- Closes one end of a pneumatic gripper, anchors a fixed piston rod and distributes its air. Datum: inner face x 0, mid-width y 0, mounting face z 0.
- Guide shafts end here: 25 mm at z 149 (M12 thread), 20 mm at y ±30, z 58 (M10).
- Rod at z 96: 24.95 mm body to its shoulder at x 3, a 16.4 mm neck, M18 x 1 from x 5 to 12, then an 8 mm nose to x 16.8, with a 4.8 mm pip on its tip to x 17.8. The centre passage opens at the nose tip, the second passage at x 12.
- Base end: 86 wide, 22 high, reaching x 2, with M12 threads at y ±36, z 11.5 and 4.5 mm air passages at y ±12, z 13.
- A 20 mm tube (y -13, z 38) and a 16 mm moving screw stack (y 13, z 38) reach x 6 and x 9.1.
- Two G1/4 ports on the -y side: one feeds the centre passage, one the second, and each feeds a base passage.
- Rod force 2.6 kN outward and 2.2 kN inward, air to 8.3 bar. Room: 30 thick, 105 wide, 190 high.
- 500 a year.

The plate is an air manifold first and a bracket second. Between the guides at z 58 and 149 the rod force bends it with 2,587 x 38 x 53 / 91 = 57 N m, only about 8 MPa. The rod socket sets the thickness: it goes 22.5 mm deep, so I use 26.

Four of its sides carry features, so I mill it from 6061-T6. The rod centres in a 25 mm pilot, 3 mm deep. A 21 mm ring-shaped room round its nose collects the second passage's air, and a slanted 4 mm drilling brings that from the upper port. The lower port meets an upright drilling, and a 3.8 mm cross drilling goes from there to the nose tip. Both upright drillings start at the foot and meet the base passages on their way up. Pressed balls close their ends, which needs no threads.

The port face is recessed 3 mm. The base's end sits in a 2 mm recess, and two 20.2 mm pockets, 10 deep, take the tube and the screw stack.

CAD program (CadQuery, mm):

```python
"""Right end plate."""

import math
import cadquery as cq

WIDTH = 92
BORE_Z = 96
UPPER_D, UPPER_Z = 25, 149
LOWER_D, LOWER_Y, LOWER_Z = 20, 30, 58
GUIDE_SEAT = 4  # depth in the end plates
RACK_Y, RACK_Z = 13, 38
LEAD = 0.5  # lead-in chamfer of bores and spigots
UPPER_AT = [(0, UPPER_Z)]
LOWER_AT = [(-LOWER_Y, LOWER_Z), (LOWER_Y, LOWER_Z)]
RACK_AT = [(-RACK_Y, RACK_Z), (RACK_Y, RACK_Z)]
M18_FINE = (18, 1, 17)
G1_4 = (13.157, 1.337, 11.8)  # ISO 228 pipe thread
CLEAR = {3: 3.4, 5: 5.5, 8: 8.4, 10: 11, 12: 13}
GLAND = 1.2  # room for a 1.5 cord, squeezed by a fifth
SMALL_RING_SEAT = 8.8  # at the base passages, where the pressure is always inside the ring; it grips the ring, which so stays in
ROD_RING_SEAT = 8.4
END_T, END_TOP, END_TOP_W, END_SHOULDER, END_CHAMFER = 26, 166, 35, 135, 3
ARCH_W, ARCH_H = 42, 3  # between the feet
KEY_L, KEY_W, KEY_Z, KEY_R = 2, 86, 22, 1.5  # the base's end lies in this recess
BASE_SCREW_AT = [(-36, 11.5), (36, 11.5)]
NOTCH_X, NOTCH_R = 14, 10
UPPER_HEAD, LOWER_HEAD = (19, 12.5), (16.5, 10.5)  # counterbores
POCKET_D, POCKET_L = 20.2, 10  # for the cover tube and the rack screw's head
PORT_X, PORT_Y, PORT_FACE_Z = 17, -43, (61, 133)
CLOSE_Z, OPEN_Z = 75, 117
PORT_TAP, PORT_DRILL = 12, 15
SOCKET_PILOT = (25, 3)  # rod socket: the rod's body centres in this bore, and its shoulder seats on the floor
SOCKET_SEAL = (18.8, 5)  # diameter and depth of the O-ring's seat
GALLERY_D, GALLERY_X = 21, (12, 15.5)  # the room round the rod's nose, in which the thread runs out
SOCKET_NOSE, SOCKET_END = 18, 22.5
AIR_D = 4.5
RISER_D, RISER_BALL, RISER_TOP = 7.8, 8, 95  # upright drillings and their plugs
CLOSE_RISER, OPEN_RISER = (19.5, -14.5), (16, 11)  # x, y
CLOSE_LINK_D = 6  # lower port to its riser
CROSS_X, CROSS_D, CROSS_BALL = 21.5, 3.8, 4  # riser to the rod's middle passage
SLANT_D, SLANT_FROM, SLANT_TO = 4, (17.5, PORT_Y, 120), (13.5, -6, 102)  # upper port to the rod's second passage
BALL_GRIP = 0.05
PASSAGE_AT = [(-12, 13), (12, 13)]
SEAT_PLAY = 0.1


def on_x(x, way, points):
    """Places (y, z) on a face that looks along x."""
    return [(cq.Vector(x, y, z), cq.Vector(way, 0, 0)) for y, z in points]


def on_y(y, way, points):
    """Places (x, z) on a face that looks along y."""
    return [(cq.Vector(x, y, z), cq.Vector(0, way, 0)) for x, z in points]


def on_z(z, way, points):
    """Places (x, y) on a face that looks along z."""
    return [(cq.Vector(x, y, z), cq.Vector(0, 0, way)) for x, y in points]


def hole(body, places, d, depth, lead=0):
    """A hole at each place, with a 45 degree lead-in."""
    bores = [cq.Solid.makeCylinder(d / 2, depth, point - out * depth, out) for point, out in places]
    body = body.cut(cq.Compound.makeCompound(bores))
    if lead:
        leads = [cq.Solid.makeCone(d / 2, d / 2 + lead, lead, point - out * lead, out) for point, out in places]
        body = body.cut(cq.Compound.makeCompound(leads))
    return body


def drilling(body, places, d, depth):
    """A hole that ends in the point of a 140 degree drill."""
    tip = d / 2 * math.tan(math.radians(20))
    tips = [cq.Solid.makeCone(0, d / 2, tip, point - out * (depth + tip), out) for point, out in places]
    return hole(body, places, d, depth).cut(cq.Compound.makeCompound(tips))


def tapped_hole(body, places, thread, tap_depth, drill_depth, lead=0):
    body = hole(body, places, thread[2], drill_depth)
    return hole(body, places, thread[0], tap_depth, lead)


def both_sides(points):
    """A symmetric outline from its +y half."""
    return points + [(-y, z) for y, z in reversed(points)]


def notches():
    """Room for the heads of the base screws, open to the lower corners."""
    y, z = BASE_SCREW_AT[1]
    side = WIDTH / 2
    y, z = y - NOTCH_R + side / 2, z + NOTCH_R - side / 2
    return (
        cq.Workplane("YZ", origin=(NOTCH_X, 0, 0))
        .pushPoints([(-y, z), (y, z)])
        .rect(side, side)
        .extrude(END_T)
        .edges("|X")
        .fillet(NOTCH_R)
    )


def key_recess():
    """Open to the underside."""
    return (
        cq.Workplane("YZ")
        .rect(KEY_W + 2 * SEAT_PLAY, 2 * (KEY_Z + SEAT_PLAY))
        .extrude(KEY_L)
        .edges("|X")
        .fillet(KEY_R)
    )


axis = [(0, BORE_Z)]
plate = (
    cq.Workplane("YZ")
    .polyline(both_sides([(WIDTH / 2, 0), (WIDTH / 2, END_SHOULDER), (END_TOP_W / 2, END_TOP)]))
    .close()
    .extrude(END_T)
    .faces(">X")
    .edges("not <Z")
    .chamfer(END_CHAMFER)
    .cut(notches())
    .cut(cq.Workplane("XY").box(END_T, ARCH_W, ARCH_H, centered=(False, True, False)))
    .cut(key_recess())
)
plate = plate.faces("<X").edges().filter(lambda e: 1 < e.Center().z < KEY_Z + 1).chamfer(LEAD)
plate = plate.cut(
    cq.Workplane("XY", origin=(0, PORT_Y - WIDTH / 2, PORT_FACE_Z[0])).box(
        END_T, WIDTH, PORT_FACE_Z[1] - PORT_FACE_Z[0], centered=(False, True, False)
    )
)

# guides, tubes and screws
plate = hole(plate, on_x(0, -1, UPPER_AT), UPPER_D, GUIDE_SEAT, LEAD)
plate = hole(plate, on_x(0, -1, LOWER_AT), LOWER_D, GUIDE_SEAT, LEAD)
plate = hole(plate, on_x(0, -1, RACK_AT), POCKET_D, POCKET_L, 2 * LEAD)
plate = hole(plate, on_x(0, -1, UPPER_AT + BASE_SCREW_AT), CLEAR[12], END_T)
plate = hole(plate, on_x(0, -1, LOWER_AT), CLEAR[10], END_T)
plate = hole(plate, on_x(END_T, 1, UPPER_AT), *UPPER_HEAD)
plate = hole(plate, on_x(END_T, 1, LOWER_AT), *LOWER_HEAD)

# socket of the piston rod
plate = hole(plate, on_x(0, -1, axis), *SOCKET_PILOT, LEAD)
plate = hole(plate, on_x(SOCKET_PILOT[1], -1, axis), SOCKET_SEAL[0], SOCKET_SEAL[1] - SOCKET_PILOT[1], 0.3)
plate = hole(plate, on_x(0, -1, axis), M18_FINE[0], GALLERY_X[0])
plate = hole(plate, on_x(GALLERY_X[0], -1, axis), GALLERY_D, GALLERY_X[1] - GALLERY_X[0])
plate = hole(plate, on_x(0, -1, axis), ROD_RING_SEAT, SOCKET_NOSE)
plate = drilling(plate, on_x(0, -1, axis), AIR_D, SOCKET_END)

# G1/4 ports and the drillings behind them
plate = tapped_hole(
    plate, on_y(PORT_Y, -1, [(PORT_X, CLOSE_Z), (PORT_X, OPEN_Z)]), G1_4, PORT_TAP, PORT_DRILL, LEAD
)
plate = drilling(plate, on_y(PORT_Y, -1, [(PORT_X, CLOSE_Z)]), CLOSE_LINK_D, CLOSE_RISER[1] - PORT_Y)
slant = cq.Vector(*SLANT_FROM) - cq.Vector(*SLANT_TO)
plate = hole(plate, [(cq.Vector(*SLANT_FROM), slant.normalized())], SLANT_D, slant.Length)
plate = drilling(plate, on_y(PORT_Y, -1, [(CROSS_X, BORE_Z)]), CROSS_D, -PORT_Y)
plate = hole(plate, on_y(PORT_Y, -1, [(CROSS_X, BORE_Z)]), CROSS_BALL - BALL_GRIP, CROSS_BALL + 1)
plate = drilling(plate, on_z(ARCH_H, -1, [CLOSE_RISER, OPEN_RISER]), RISER_D, RISER_TOP - ARCH_H)
plate = hole(plate, on_z(ARCH_H, -1, [CLOSE_RISER, OPEN_RISER]), RISER_BALL - BALL_GRIP, RISER_BALL - 1)
for at, riser in zip(PASSAGE_AT, (CLOSE_RISER, OPEN_RISER)):
    plate = drilling(plate, on_x(0, -1, [at]), AIR_D, riser[0])
plate = hole(plate, on_x(KEY_L, -1, PASSAGE_AT), SMALL_RING_SEAT, GLAND)

result = plate
```
